In a slim vacuum ejector this part houses the upright jet assembly and is clamped between a valve body and a rear cover, both 15.5 wide and 70 high, with a gasket on each face and M2.5 screws passing at 60 and 22 mm up, 5.5 off centre on opposite sides. Heights are from the base. The jet goes in from below: it stands from 8 to 58, has rings at 23, 39.8 and 57.3, and an oval foot 7.04 x 10.24 that sets its angle; a welded plug closes the hole beneath it. The body's ports face it at about 60 to 63 (drive air, up to 0.7 MPa), 42 to 52 and 24.5 to 37.5 (suction) and 10 to 17 (exhaust), and the first suction level must also reach the rear cover. The lower suction port holds a rubber check flap, whose foot, from 24.5 to 27.8 up, stands 1.7 mm out of the body's face; the block must squeeze it by 0.8 mm. Depth may be 13 mm at most; 20,000 a year.

Glass-filled PBT moulds the windows and the long bore in one shot, and the plug can be welded to it by ultrasound.

The block is 11 mm deep. Four windows run right through along the mould's pull, so they need no slides, and the first suction level reaches the rear cover by itself. Both faces have a 0.9 mm recess for a gasket. On the body's side its floor, just below the lower suction window, also presses on the check flap's foot and squeezes it by 1.7 - 0.9 = 0.8 mm.

One stepped pin on a slide cores the bore from below. Its seats are 6.8, 6.3 and 5.8 mm, smaller toward the top, so each ring passes the wider seats freely and is squeezed only in its own. Each seat starts with a 0.8 mm lead-in. They are moulded 0.1 mm small in diameter and reamed in line, since rings seal on them.

The bore's mouth is oval to match the foot, which keeps the jet's openings facing the windows. A shoulder 1.2 mm up takes the plug's flange. Above the top seat a 3 mm hole brings in the drive air.

CAD program (CadQuery, mm):

```python
"""Diffuser block."""

import math

import cadquery as cq

WIDTH, HEIGHT = 15.5, 70
BLOCK_L = 11
WALL = 1.5
EDGE = 0.4
DRAFT = 0.5
RECESS = 0.9
BEAD = 1
BULGE = 0.1
SUPPLY_Z = 62
REAR_SCREWS = [(-5.5, 60), (5.5, 22)]
JET_X, PLUG_W, PLUG_H, FLANGE_W, FLANGE_H = BLOCK_L / 2, 7.2, 8, 0.8, 1.2
JET_OVAL = (PLUG_W, [(0, -1.6), (0, 1.6)])  # the bore's mouth, which keys the diffuser's foot so that the windows line up
NOZZLE_Z = 55
NOZZLE_H = 3
FEED_D = 3
JET_BORES, JET_MOUTHS, LEAD_IN = [6.8, 6.3, 5.8], [18.4, 37.6, 52.6], 0.8  # stepped, so that each ring clears the seats that it passes
JET_DEPTH = NOZZLE_Z + NOZZLE_H + 0.3
WINDOW_W = 7.4
DRIVE, STAGE_1 = (5, [(0, 61.8), (0, 65)]), (WINDOW_W, [(0, 45.2), (0, 48.8)])
STAGE_2, EXHAUST = (WINDOW_W, [(0, 32.2), (0, 33.8)]), (WINDOW_W, [(0, 13), (0, 14.5)])
CHECK = (WINDOW_W, [(0, 28.2), STAGE_2[1][1]])
BLOCK_WAYS = [DRIVE, STAGE_1, CHECK, EXHAUST, (0, [EXHAUST[1][0], DRIVE[1][0]])]


def track(plane, passage, depth, grow=0, draft=0):
    """A round-ended passage, wider by grow on each side, that narrows by draft along its depth."""
    width, ((_, low), (_, high)) = passage
    mouth = width + 2 * grow
    end = mouth - 2 * abs(depth) * math.tan(math.radians(draft))
    return (
        plane.center(0, (low + high) / 2)
        .slot2D(high - low + mouth, mouth, 90)
        .workplane(offset=depth)
        .slot2D(high - low + end, end, 90)
        .loft(ruled=True)
    )


def jet_seats(stock):
    """The corners of the block's stepped bore, from the plug upward, with a lead-in to each seat."""
    radii = [PLUG_W / 2] + [bore / 2 - stock for bore in JET_BORES]
    steps = [corner for wide, r, z in zip(radii, radii[1:], JET_MOUTHS) for corner in ((wide, z), (r, z + LEAD_IN))]
    return [(0, 0), (radii[0], 0), *steps, (radii[-1], JET_DEPTH), (FEED_D / 2, JET_DEPTH), (FEED_D / 2, SUPPLY_Z), (0, SUPPLY_Z)]


def jet_room(stock):
    room = (
        cq.Workplane("XZ", origin=(JET_X, 0, 0))
        .polyline(jet_seats(stock))
        .close()
        .revolve(360, (0, 0, 0), (0, 1, 0))
    )
    for grow, depth in ((0.02, PLUG_H + 2 * WALL), (FLANGE_W, FLANGE_H)):
        top = cq.Workplane("XY", origin=(JET_X, 0, depth))
        room = room.union(track(top, JET_OVAL, -depth, grow, -DRAFT))
    return room


stock = 0

inset = BLOCK_L * math.tan(math.radians(DRAFT))
rear = cq.Sketch().rect(WIDTH, HEIGHT).vertices().fillet(EDGE)
front = cq.Sketch().rect(WIDTH - 2 * inset, HEIGHT - 2 * inset).vertices().fillet(EDGE - inset)
block = (
    cq.Workplane("YZ", origin=(0, 0, HEIGHT / 2))
    .placeSketch(rear, front.moved(cq.Location(cq.Vector(0, 0, BLOCK_L))))
    .loft(ruled=True)
)

for passage in (DRIVE, STAGE_1, STAGE_2, EXHAUST):
    block = block.cut(track(cq.Workplane("YZ"), passage, BLOCK_L, draft=DRAFT))
for y, z in REAR_SCREWS:
    screw = cq.Solid.makeCone(2.85 / 2, 2.85 / 2 - inset, BLOCK_L, cq.Vector(0, y, z), cq.Vector(1, 0, 0))
    block = block.cut(cq.Workplane(obj=screw))

for x in (0, BLOCK_L - RECESS):
    for passage in BLOCK_WAYS:
        block = block.cut(track(cq.Workplane("YZ", origin=(x, 0, 0)), passage, RECESS, BEAD + BULGE))

block = block.cut(jet_room(stock))

result = block
```
